Six air tanks ride between the frame rails of a container carrier, and this part carries them and closes the bay from below. Dimensions are from the bay's centre, x across and y along.

- Support: the rails' bottom flanges, level, from x = 340 mm out to the rails' uprights at 427. At y = ±815 mm stands a 6 mm crossmember plate on a flange 100 mm wide, at the same level. The crossmember plate's lower corners are cut off by 15 mm at the rails.
- Tanks: 8 kg each, held by M6 screws from above at x = −220, 0 and 220, y = ±55 and ±685. Their feet are 8 mm thick and the screws 16 mm long.
- An earth bar of 2 kg: M6 at x = ±162, y = 725.
- Shocks of 3 g; spray and salt; water must not stand in the bay.
- One fitter puts the tanks in and takes them out, working from above.
- 50 a year.

One fitter working from above can't hold nuts below, so the threads belong in the floor itself. A 6 mm S355 plate gives M6 six turns, so 14 tapped holes replace loose nuts. The plate is cut by laser, tapped and welded in.

Strength is no issue: 50 kg of load and 51 kg of plate between the flanges make 3 kN at 3 g, and over those 680 mm this bends the plate to about 26 MPa.

The outline is 810 × 1,600 mm. It laps the rail flanges by 65 mm and the crossmember flanges by 35 mm. It stops 22 mm short of the rails' uprights and 12 mm short of the crossmember plates, which leaves room for the welds along its edge.

Four 30 mm drains sit at x = ±320, y = ±725. They lie near the corners but still open into free air, 5 mm inside the rail flanges and 25 mm short of the crossmember flanges.

The drains alone wouldn't empty the gutter round the plate, which is 6 mm deep, 22 mm wide along the rails and 12 mm along the crossmembers. It has no fall toward its only way out, the crossmember plates' cut corners, so salt water would stand in it. Once the frame is welded and painted, the gutter and the cut corners are therefore filled with polyurethane seam sealant, flush with the plate's upper face. That takes about half a litre, and leaves the water no place lower than the drains.

The part in FreeCAD (millimetres):

```python
"""Tank floor, drawn where it lies in the vehicle: y runs aft from the bumper and z up from the road.

The bay's centre is at x = 0, y = 5015, and the plate's underside at z = 545.
"""

import FreeCAD as App
import Part
from FreeCAD import Vector

RAIL_X = 430
FLANGE_T = 15
BELLY = 530
CRADLES = tuple(4200 + 1630 * k for k in range(4))
BAYS = [(a + b) / 2 for a, b in zip(CRADLES, CRADLES[1:])]
FLOOR_T = 6
FLOOR_Z = BELLY + FLANGE_T + FLOOR_T
UNIT_SCREW = 6


def centred(width, length, thickness, radius, at):
    """A plate that rises from the middle of its underside, with rounded corners."""
    box = Part.makeBox(width, length, thickness, at - Vector(width / 2, length / 2, 0))
    return box.makeFillet(radius, [e for e in box.Edges if e.BoundBox.ZLength > thickness / 2])


def discs(d, places):
    """Cutters through the floor."""
    return [Part.makeCylinder(d / 2, FLOOR_T + 2, Vector(x, y, FLOOR_Z - FLOOR_T - 1)) for x, y in places]


BAY_L = CRADLES[1] - CRADLES[0]
UNITS = {"Air tank": (206, 600), "Earth bar": (300, 25)}  # width, length
SIDEWAYS = ("Earth bar",)  # their feet lie left and right

STATIONS = {  # the plate that carries them: unit and place
    "bay 0": [*[("Air tank", (x, BAYS[0] + y)) for y in (-370, 370) for x in (-220, 0, 220)],
              ("Earth bar", (0, BAYS[0] + 725))]}


def unit_screws(name):
    (width, length), d = UNITS[name], UNIT_SCREW
    if name in SIDEWAYS:
        return [(side * (width / 2 + 2 * d), 0) for side in (1, -1)]
    return [(0, side * (length / 2 + 2.5 * d)) for side in (1, -1)]


def unit_holes(station):
    """The tapped holes in the plate of that station."""
    return discs(UNIT_SCREW, [(x + u, y + v) for name, (x, y) in STATIONS[station] for u, v in unit_screws(name)])


bay = 0

# the gutter round it is filled with seam sealant once the frame is painted
floor = centred(2 * RAIL_X - 50, BAY_L - 30, FLOOR_T, 20, Vector(0, BAYS[bay], FLOOR_Z - FLOOR_T))
drains = discs(30, [(x, BAYS[bay] + y) for x in (-320, 320) for y in (-725, 725)])

result = floor.cut(drains + unit_holes(f"bay {bay}"))
Part.show(result)
```
